The tether of a climbing robot arrives at its elbow. This cover closes the far side of the elbow and of the link beyond it, and carries two buttons beside the tether. Datum: elbow axis at x 0, z along it, y towards the handle.

- Elbow drive: 98 mm across; its highest plug reaches z 66.6.
- The other link's cover turns about this axis, outside radius 61, up to z 33, by ±110°. Its cap, 104 mm across, turns with it below z -1.
- Tether socket: in a metal anchor of its own, 24 mm wide, from z 25 to 60 and out to y 56.5, with a 19 mm boss ending at y 61, z 48, on which the socket's 22 mm flange sits. Its two M4 screws, at x ±6, z 31, go in from outside. A pull of 430 N must not reach this cover.
- An emergency stop button, M16 with a flat, and a start button, M12, with nuts put on from inside.
- Threads: M3 in the frame at x 126, y ±15, z 15, and in the elbow's ring at 150° from x, z 31.
- Frame: 50 mm wide, and up to z 36 as far as x 68. A 4 mm cable runs over it, from x 41, z 56 to x 124, z 22.
- Handle: a leg of 12 (x) x 20 (z) stands on the frame at x 126, z 0, and comes out through the side.
- The next covers meet it at x 167 and z 0; outside 74 (y) x 66 (z).
- Showers; 20 a year.

The buttons need flat panels on a round drum, with spanner room behind. Sintered PA12 gives that in one piece without a tool.

The drum is 104 mm across with a 2 mm wall, and ends at z 70, 1.4 mm of air and the wall above the highest plug. Stop, tether and start sit side by side at 122°, 90° and 57°. Panels are 2.5 mm thick, with wells of 26 and 20.5 mm for a box spanner. The stop button's hole has a flat, so twisting the button can't turn it.

Tether and start stand at z 48, because the other link sweeps past below. At that height the boss round the stop button would clear it by only about 0.2 mm, and sintering can stray by 0.3 mm on either cover, so some sets would rub. The stop button therefore stands at z 49, which leaves 1.2 mm, and 0.6 mm with both covers at their worst; the first set still needs checking there.

The tether's boss passes through a hole with 0.3 mm of air all round, so that a snag pulls on the anchor and not on the nylon. With the panel's face level with the boss, the socket's flange would lie on the nylon, and a sideways snag would press on it. So the tether's panel stands 0.8 mm back, with its face at y 60.2 and still 2.5 mm thick; 0.5 mm of air is left under the flange if the nylon strays by 0.3 mm. Farther back, the hood over the anchor, of radius 60, would stand in front of the panel. A hump 58 mm wide runs from the drum down to the link.

CAD program (build123d, mm):

```python
"""Elbow drum."""

import math
from build123d import *

ELBOW_FACE = -22
CLEARANCE = {2.5: 2.9, 3: 3.4, 4: 4.5, 5: 5.5}


def polar(radius, angle, centre=(0, 0)):
    return centre[0] + radius * math.cos(math.radians(angle)), centre[1] + radius * math.sin(math.radians(angle))


def both_sides(*points):
    return [(x, side * y) for x, y in points for side in (1, -1)]


JOINT_D = 98
BARREL_Z = 48
RING_T = 10
LINK_DEPTH, LINK_WIDTH, LINK_BEVEL, LINK_WALL = 74, 66, 9, 2.5
SEAM = 0.4  # between two covers
UPPER_SEAM = 167
DRUM_D = 104
DRUM_WALL = 2
ELBOW_FAR = 70
DRUM_SEAT = 2
ELBOW_GUSSET = (58, 63, 116)
SHIELD_R, SHIELD_T, SHIELD_SPAN = 59, 7, (55, 160)
POD_Z = 48
STOP_AT, TETHER_AT, START_AT = (122, 63, POD_Z + 1), (90, 60.2, POD_Z), (57, 64, POD_Z)  # angle, radius and z of each panel's face
# The stop button's boss clears the other link's cover by 1.2, and the tether's panel stays 0.8 behind the socket's flange.
POD_R, POD_SPAN, POD_PANEL = 59, (42, 140), 2.5
POD_FITTINGS = [(STOP_AT, 16), (TETHER_AT, 16), (START_AT, 12)]  # place, thread
NUT_WELL, THREAD_FLAT = {16: 26, 12: 20.5}, 7.3  # wells that take a box spanner; the M16 fittings are keyed by a flat, so far from their axis
ANCHOR_W, ANCHOR_Y, ANCHOR_SOLE, ANCHOR_BOSS = 24, (52, 56.5), 25, 19  # the tether's socket is held by a bracket on the elbow's ring, not by the drum
ANCHOR_SCREW_X = 6
ANCHOR_SINK = (8.2, 2.2)
ANCHOR_HOOD, ANCHOR_ROOM = (60, 17), 0.3  # the drum over it: radius, degrees to each side
HANDLE_POSTS = (126, 218)
HANDLE_LEG = 12
HANDLE_W = 20
BOX_X = 237
BOX_Z = -10
BOX_SCREWS = (BOX_X - 7.5, BOX_X + 7.5)
BOSS_D, BOSS_BORE, BOSS_FLOOR = 10, 6.5, 2.5
BEAM_W = 50
BEAM_T = 30
SCREW_Y = 15
FAR_SCREWS = [both_sides((x, SCREW_Y)) for x in HANDLE_POSTS]
DRUM_SCREW = 150  # on the elbow's drum, degrees from the link
DRUM_PAD = 7
ELBOW_RING_Z = ELBOW_FACE + BARREL_Z
UP, DOWN = (Align.CENTER, Align.CENTER, Align.MIN), (Align.CENTER, Align.CENTER, Align.MAX)


def level(z, up=1):
    """A face square to z that looks up or down; x stays x."""
    return Plane((0, 0, z), (1, 0, 0), (0, 0, up))


def on_face(points, z, up=1):
    """Places at the given x and y on such a face, each looking out of it."""
    return [Pos(x, y, 0) * level(z, up).location for x, y in points]


def facing(origin, way):
    return Plane(origin, z_dir=way).location


def flat(corners, plane=Plane.XY, radius=0):
    """A sketch of straight edges, with rounded corners if a radius is given."""
    with BuildSketch(plane) as sketch:
        with BuildLine():
            Polyline(*corners, close=True)
        make_face()
        if radius:
            fillet(sketch.vertices(), radius)
    return sketch.sketch


def drill(places, across, depth):
    with Locations(*places):
        Cylinder(across / 2, depth, align=DOWN, mode=Mode.SUBTRACT)


def screw_boss(places, height):
    """A cover's boss that stands on the frame at each place, still solid; sink_screws sinks the screw's head in it."""
    with Locations(*places):
        Cylinder(BOSS_D / 2, height, align=UP)


def sink_screws(places):
    with Locations(*places):
        Cylinder(CLEARANCE[3] / 2, BOSS_FLOOR, align=UP, mode=Mode.SUBTRACT)
        with Locations((0, 0, BOSS_FLOOR)):
            Cylinder(BOSS_BORE / 2, 60, align=UP, mode=Mode.SUBTRACT)


def on_rim(angle, z):
    """A place on the outside of a joint's housing, or of its ring."""
    return facing((*polar(JOINT_D / 2, angle), z), (*polar(1, angle), 0))


ELBOW_DRUM_SCREW = on_rim(DRUM_SCREW, ELBOW_RING_Z + RING_T / 2)


def on_anchor(y):
    """Places of the tether anchor's two screws."""
    return [facing((side * ANCHOR_SCREW_X, y, ELBOW_RING_Z + RING_T / 2), (0, 1, 0)) for side in (1, -1)]


def anchor_outline(y, spare=0):
    with BuildSketch(Plane((0, y, POD_Z), (1, 0, 0), (0, -1, 0))) as outline:
        Circle(ANCHOR_W / 2 + spare)
        Rectangle(ANCHOR_W + 2 * spare, POD_Z - ANCHOR_SOLE + spare, align=(Align.CENTER, Align.MAX))
        fillet(outline.vertices().group_by(Axis.Y)[0], 2 + spare)
    return outline.sketch


def keyed_hole(at, thread):
    with BuildSketch(at) as keyed:
        Circle(thread / 2 + 0.15)
        split(bisect_by=Plane.YZ.offset(THREAD_FLAT + 0.15), keep=Keep.BOTTOM)
    return keyed.sketch


def link_body(start, end, wall=0):
    """The outside of a link, or with a wall the room in it."""
    y, z, bevel = LINK_DEPTH / 2 - wall, LINK_WIDTH / 2 - wall, LINK_BEVEL - 0.6 * wall
    half = [(y - bevel, -z), (y, bevel - z), (y, z - bevel), (y - bevel, z)]
    with BuildPart() as body:
        extrude(flat(half + [(-a, -b) for a, b in half], Plane.YZ.offset(start), 7 - wall), end - start, dir=(1, 0, 0))
    return body.part


def drum_body(x, near, far, wall=0):
    with BuildPart() as body:
        with Locations((x, 0, near)):
            Cylinder(DRUM_D / 2 - wall, far - wall - near, align=UP)
        fillet(body.edges().sort_by(Axis.Z)[-1], 4 - wall)
    return body.part


def gusset(x, size, wall=0):
    """From a drum at x down to the link's far side; the bus cable runs under it."""
    (wide, top, foot), way, face = size, (-1 if x else 1), LINK_WIDTH / 2 - 1 - wall
    outline = [(30, 20), (foot - 3 * wall, 20), (foot - 3 * wall, face), (DRUM_D / 2 + 8, top - wall), (30, top - wall)]
    with BuildPart() as hump:
        extrude(flat([(x + way * a, z) for a, z in outline], Plane.XZ), wide / 2 - wall, both=True)
        fillet([edge for edge in hump.edges() if edge.center().Z > face + 1 and abs(edge.center().Y) > 1], 3 - wall)
    return hump.part


def cover_bosses(points, z, side):
    places = on_face(points, z, side)
    screw_boss(places, LINK_WIDTH / 2 - 1 - side * z)
    sink_screws(places)


def cover_notches():
    """A way for the handle's leg at x 126; the other cuts fall beyond this cover's end."""
    with BuildSketch(Plane((0, BEAM_W / 2, 0), (1, 0, 0), (0, 1, 0))) as ways:
        with Locations(*[(x, 0) for x in HANDLE_POSTS]):
            RectangleRounded(HANDLE_LEG + 1, HANDLE_W + 1, 3)
        with Locations((BOX_X, -BOX_Z)):
            SlotOverall(BOX_SCREWS[1] - BOX_SCREWS[0] + 8, 8)
    extrude(ways.sketch, LINK_DEPTH / 2 - BEAM_W / 2, mode=Mode.SUBTRACT)


def keep_half(side):
    split(bisect_by=level(side * SEAM / 2, side), keep=Keep.TOP)


def drum_pad(at, size, sunk=False):
    """A pad in the wall of a drum, with the hole for the screw that holds it there."""
    with Locations(at):
        Cylinder(DRUM_PAD / 2, DRUM_SEAT if sunk else (DRUM_D - JOINT_D) / 2, align=UP)
        Cylinder(CLEARANCE[size] / 2, DRUM_D, align=UP, mode=Mode.SUBTRACT)
        if sunk:
            with Locations((0, 0, DRUM_SEAT)):
                Cylinder(BOSS_BORE / 2, DRUM_D, align=UP, mode=Mode.SUBTRACT)


def pod_place(at):
    angle, radius, z = at
    return Plane((*polar(radius, angle), z), (*polar(1, angle + 90), 0), (*polar(1, angle), 0)).location


span = (0, UPPER_SEAM - SEAM / 2)
with BuildPart() as cover:
    add(link_body(*span))
    add(drum_body(0, 0, ELBOW_FAR))
    add(gusset(0, ELBOW_GUSSET))
    inside = DRUM_D / 2 - 1
    shield = flat([(inside, 0), (SHIELD_R, 0), (SHIELD_R, SHIELD_T / 2), (inside + 4, SHIELD_T), (inside + 4, POD_Z - 16), (inside, POD_Z - 14)], Plane.XZ)
    hump = flat([(inside - 3, POD_Z - 24), (POD_R, POD_Z - 15), (POD_R, POD_Z + 12), (inside - 3, ELBOW_FAR + 1)], Plane.XZ, 3)
    (reach, half), sole = ANCHOR_HOOD, ANCHOR_SOLE - ANCHOR_ROOM - DRUM_WALL
    hood = flat([(inside - 3, sole - 6), (reach, sole), (reach, POD_Z), (inside - 3, POD_Z)], Plane.XZ, 3)
    for section, (start, end) in ((shield, SHIELD_SPAN), (hump, POD_SPAN), (hood, (TETHER_AT[0] - half, TETHER_AT[0] + half))):
        revolve(Rot(0, 0, start) * section, Axis.Z, end - start)
    for at, thread in POD_FITTINGS:
        with Locations(pod_place(at)):
            Cone(NUT_WELL[thread] / 2 + 4, NUT_WELL[thread] / 2 + 1.5, at[1] - DRUM_D / 2 + 4, align=DOWN)
    add(link_body(*span, LINK_WALL), mode=Mode.SUBTRACT)
    add(drum_body(0, 0, ELBOW_FAR, DRUM_WALL), mode=Mode.SUBTRACT)
    add(gusset(0, ELBOW_GUSSET, DRUM_WALL), mode=Mode.SUBTRACT)
    for at, thread in POD_FITTINGS:
        extrude(keyed_hole(pod_place(at), thread), -POD_PANEL, mode=Mode.SUBTRACT)
        drill([pod_place(at) * Pos(0, 0, -POD_PANEL)], NUT_WELL[thread], at[1] - DRUM_D / 2 + 3)
    extrude(anchor_outline(ANCHOR_Y[1] + ANCHOR_ROOM, ANCHOR_ROOM), ANCHOR_W / 2, mode=Mode.SUBTRACT)
    drill([pod_place(TETHER_AT)], ANCHOR_BOSS + 2 * ANCHOR_ROOM, POD_PANEL)
    drill(on_anchor(DRUM_D), ANCHOR_SINK[0], DRUM_D - ANCHOR_Y[1])
    keep_half(1)
    cover_bosses(FAR_SCREWS[0], BEAM_T / 2, 1)
    drum_pad(ELBOW_DRUM_SCREW, 3, sunk=True)
    cover_notches()

result = cover.part
```
